A wheelchair seat hangs from a carriage and swings down behind the user as the carriage rises. It has a rail at each side; this is the left one.

Datum: the seat's pivot axis, x forward, z up.

- Pivot: a plastic bush of 25 mm outside diameter, pressed into the rail, turns on a cross tube.
- Seat tubes: four, 20 mm in diameter, at z = -123 and x = 98, 185, 339 and 461, with M6 threads in their ends. The rail stands against the ends.
- Link: at the third tube a 12 mm pin passes through the rail and carries a link to the frame. It pulls upward and 37 degrees to the rear.
- Room: 15 mm from the tubes' ends to the frame leg.
- Load: half of a 1200 N seat test, at worst all at the front tube.
- Low mass matters.
- 200 a year.

The rail joins a pivot to four tubes 123 mm below it, all in one plane, so a cranked flat plate does the job. I mill it from 9 mm 6061-T6, which leaves 6 mm to the leg.

It is 30 mm wide. With 600 N at the front tube, 122 mm beyond the link pin, the pin's section carries 73 N m. Less the 12 mm hole, that section has 1260 mm³: 58 MPa, against a yield of 240. At the bend the moment is about as large, so I keep the same width there, with a 42 mm outer radius.

Slots 12 mm wide between the tubes and along the crank take weight from the middle of the section, where it does least. They leave two strips 9 mm wide, which must carry the shear by bending. With 600 N at the front tube the link pulls with 1410 N, and the pivot holds the rail down with 525 N. Over the 112 mm straight part of the longest slot, each strip then bends with 262 N x 56 mm = 14.7 N m; on 122 mm³ that is 121 MPa. The rail's own bending and thrust add 42 MPa there. The sum, 163 MPa at that slot's front end, is the rail's highest stress, and stays under the yield of 240.

The pivot's eye grows to 36 mm round the 25 mm bore. That bore and the 12 mm pin's are reamed. The other three tubes get countersunk M6 holes, so no heads stand out toward the leg.

CAD program (CadQuery, mm):

```python
"""Seat rail left, drawn flat: from the pivot's axis x points forward, y up and z toward the middle of the chair. The face z = 0 stands against the tubes' ends.

Places in the chair, such as SEAT_PIVOT and SEAT_TUBES, count from the drive axle and the floor; in_seat takes them to the pivot.
"""

import math
import cadquery as cq


def reach(origin, angle, along, across=0):
    """The point that lies along and across a direction from origin."""
    c, s = math.cos(math.radians(angle)), math.sin(math.radians(angle))
    return origin[0] + along * c - across * s, origin[1] + along * s + across * c


def heading(a, b):
    return math.degrees(math.atan2(b[1] - a[1], b[0] - a[0]))


PLATE_T = 9
LEAD_IN = 0.5
CLEAR = {3: 3.4, 4: 4.5, 5: 5.5, 6: 6.6, 8: 9}
SUNK_HEAD = 2.24  # ISO 10642: head over thread
SEAT_PIVOT = (49, 630)
RAIL_Z, RAIL_BEND, RAIL_END, RAIL_W, RAIL_EYE = 507, 118, 525, 30, 18
SEAT_TUBES = (147, 234, 388, 510)
SEAT_PIN = (SEAT_TUBES[2], RAIL_Z)
PIVOT_D = 12


def in_seat(x, z=RAIL_Z):
    return x - SEAT_PIVOT[0], z - SEAT_PIVOT[1]


RAIL_HOLES = [in_seat(x) for x in SEAT_TUBES if x != SEAT_PIN[0]]
RAIL_BORE = 25


def make_seat_rail_right():
    bend, half = in_seat(RAIL_BEND), RAIL_W / 2
    crank, end = heading((0, 0), bend), in_seat(RAIL_END)
    miter = half * math.tan(math.radians(crank / 2))
    outer, inner = (bend[0] + miter, bend[1] - half), (bend[0] - miter, bend[1] + half)
    neck = math.sqrt(RAIL_EYE**2 - half**2)  # where the bar's sides leave the eye

    rail = (
        cq.Workplane("XY")
        .moveTo(*reach((0, 0), crank, neck, -half))
        .lineTo(*outer)
        .lineTo(end[0] - half, end[1] - half)
        .threePointArc(end, (end[0] - half, end[1] + half))
        .lineTo(*inner)
        .lineTo(*reach((0, 0), crank, neck, half))
        .threePointArc(reach((0, 0), crank, -RAIL_EYE), reach((0, 0), crank, neck, -half))
        .close()
        .extrude(PLATE_T)
    )
    rail = (
        rail.edges("|Z")
        .filter(lambda e: math.hypot(e.Center().x, e.Center().y) < RAIL_EYE + 0.01)
        .fillet(15)
    )
    for corner, radius in ((outer, 42), (inner, 12)):
        rail = rail.edges("|Z").edges(cq.selectors.NearestToPointSelector((*corner, PLATE_T / 2))).fillet(radius)

    top = cq.Workplane("XY", origin=(0, 0, PLATE_T))
    slots = top.pushPoints([reach((0, 0), crank, 78)]).slot2D(88, 12, crank).extrude(-PLATE_T)
    for a, b in zip(SEAT_TUBES, SEAT_TUBES[1:]):
        slots = slots.union(top.pushPoints([in_seat((a + b) / 2)]).slot2D(b - a - 30, 12).extrude(-PLATE_T))

    return (
        rail.cut(slots)
        .faces(">Z")
        .workplane(origin=(0, 0, PLATE_T))
        .tag("top")
        .pushPoints(RAIL_HOLES)
        .cskHole(CLEAR[6], SUNK_HEAD * 6, 90)
        .workplaneFromTagged("top")
        .pushPoints([(0, 0)])
        .cskHole(RAIL_BORE, RAIL_BORE + 2 * LEAD_IN, 90)
        .workplaneFromTagged("top")
        .pushPoints([in_seat(*SEAT_PIN)])
        .cskHole(PIVOT_D, PIVOT_D + 2 * LEAD_IN, 90)
    )


result = make_seat_rail_right().mirror("XY")
```
